- Passes a technician's 4 mm hexagon driver on to a capacitor drive, and carries its end stops, 9.5 turns apart.
- Datum: front face of the rear bearing wall; positions count forward along the axis.
- Flanged bushes, bore 8: rear one from -6 to 2, front one from 53.5 to 61.5.
- Coupling hub, bore 8, from -18 to -7.
- Panel with an 8 mm hole, back face at 78; nothing may enter it.
- Brass gear, bore 8, from 36.5 to 48.5, fixed by a 3 mm cross pin at 44. A spring ahead of it presses it back with 30 N. A 3 mm pin stands 2 mm out of its rear face, 8.5 mm off the axis, and stops the nut at the forward end.
- Stop nut, M12 × 1.75, 8 thick, centred on 21.5 at mid travel and kept from turning. A 3 mm pin stands 2 mm out of each face, 8.5 mm off the axis.
- A guide pillar's surface is 16 mm from the axis.
- Torque: 0.5 N m in use, 3 N m forced at a stop.
- 400 a year.

Everything here is round and in line, so the spindle is turned from free-cutting steel bar and blackened. Journals of 7.95 mm run in the 8 mm bushes. A 13 mm shoulder bears on the rear bush, and the gear seats against the end of the M12 thread.

A 23 mm collar has a hole for a pressed 3 mm pin, also 2 mm out, which meets the nut's pin side on. They overlap by 1.3 mm. The nut moves 1.75 mm a turn, so one turn earlier they pass with 0.4 mm to spare. The pin hole must therefore be timed to the thread. So must the cross-pin hole, because it sets the angle of the gear's pin, which makes the other stop in the same way. A relief 3.5 mm wide lets the threading tool run out before the collar.

The tip stops at 77, with a broached socket 4.05 mm across flats and 7 mm deep. A 7 mm countersink leads the driver in. The cross-pin hole is the weakest section: about 48 MPa at 3 N m, before stress concentration.

CAD program (build123d, mm):

```python
"""Spindle."""

import math
from build123d import *

PANEL_T = 4
DIVIDER_Y = 78
JOURNAL = 8
PLAY = 0.05
BUSH_FLANGE = 2
THRUST_D, COLLAR_D, COLLAR_Z, COLLAR_TOP, RELIEF_D, RELIEF_W = 13, 23, 2.5, 6.5, 9.4, 3.5
THREAD = 12
THREAD_CHAMFER = 1
TURNS = 9.5
GEAR_Z = 36.5
PIN_D = 3
CROSS_Z = 7.5
DOG_D = 3
DOG_HOLE = 2.97
DOG_R = 8.5
ENDS = 180 * TURNS
DOG_ANGLE = ENDS + 2 * math.degrees(math.asin(DOG_D / 2 / DOG_R))
COLLAR_DOG, NUT_DOG, GEAR_DOG = (Rot(0, 0, s * DOG_ANGLE) * Pos(0, DOG_R) for s in (-1, 0, 1))
TAIL_Z, TIP_Z, TIP_CHAMFER = -18, DIVIDER_Y - 1, 0.2
SOCKET_AF, SOCKET_L, SOCKET_PILOT, SOCKET_DRILLED, SOCKET_MOUTH = 4.05, 7, 4.2, 9, 7
CHAMFER = 0.4
UP = Rot()
RIGHT = Rot(90, 90, 0)
ON_BASE = (Align.CENTER, Align.CENTER, Align.MIN)


def holes(at, places, d, depth=PANEL_T):
    """Holes at places of the product, in the piece that stands at `at`."""
    with Locations(*[at.inverse() * p for p in places]):
        Hole(d / 2, depth)


def disc(d, z0, z1, mode=Mode.ADD):
    with Locations((0, 0, z0)):
        Cylinder(d / 2, z1 - z0, align=ON_BASE, mode=mode)


def hexagon(af, z0, z1):
    with BuildPart() as prism:
        with BuildSketch(Plane.XY.offset(z0)):
            RegularPolygon(af / 2, 6, major_radius=False)
        extrude(amount=z1 - z0)
    return prism.part


def rims(builder, *heights):
    """The largest circular edge at each height."""
    circles = builder.edges().filter_by(GeomType.CIRCLE)
    return [circles.filter_by_position(Axis.Z, z - 0.01, z + 0.01).sort_by(SortBy.RADIUS)[-1] for z in heights]


with BuildPart() as spindle:
    disc(JOURNAL - PLAY, TAIL_Z, TIP_Z)
    disc(THRUST_D, BUSH_FLANGE, COLLAR_Z)
    disc(COLLAR_D, COLLAR_Z, COLLAR_TOP)
    disc(RELIEF_D, COLLAR_TOP, GEAR_Z)
    disc(THREAD, COLLAR_TOP + RELIEF_W, GEAR_Z)
    for z, size in ((TAIL_Z, CHAMFER), (GEAR_Z, THREAD_CHAMFER), (TIP_Z, TIP_CHAMFER)):
        chamfer(rims(spindle, z), size)
    with Locations((0, 0, TIP_Z)):
        CounterSinkHole(SOCKET_PILOT / 2, SOCKET_MOUTH / 2, SOCKET_DRILLED, counter_sink_angle=90)
    add(hexagon(SOCKET_AF, TIP_Z - SOCKET_L, TIP_Z), mode=Mode.SUBTRACT)
    holes(UP, [Pos(0, 0, GEAR_Z + CROSS_Z) * RIGHT], PIN_D, JOURNAL)
    holes(UP, [COLLAR_DOG], DOG_HOLE, COLLAR_TOP)

result = spindle.part
```
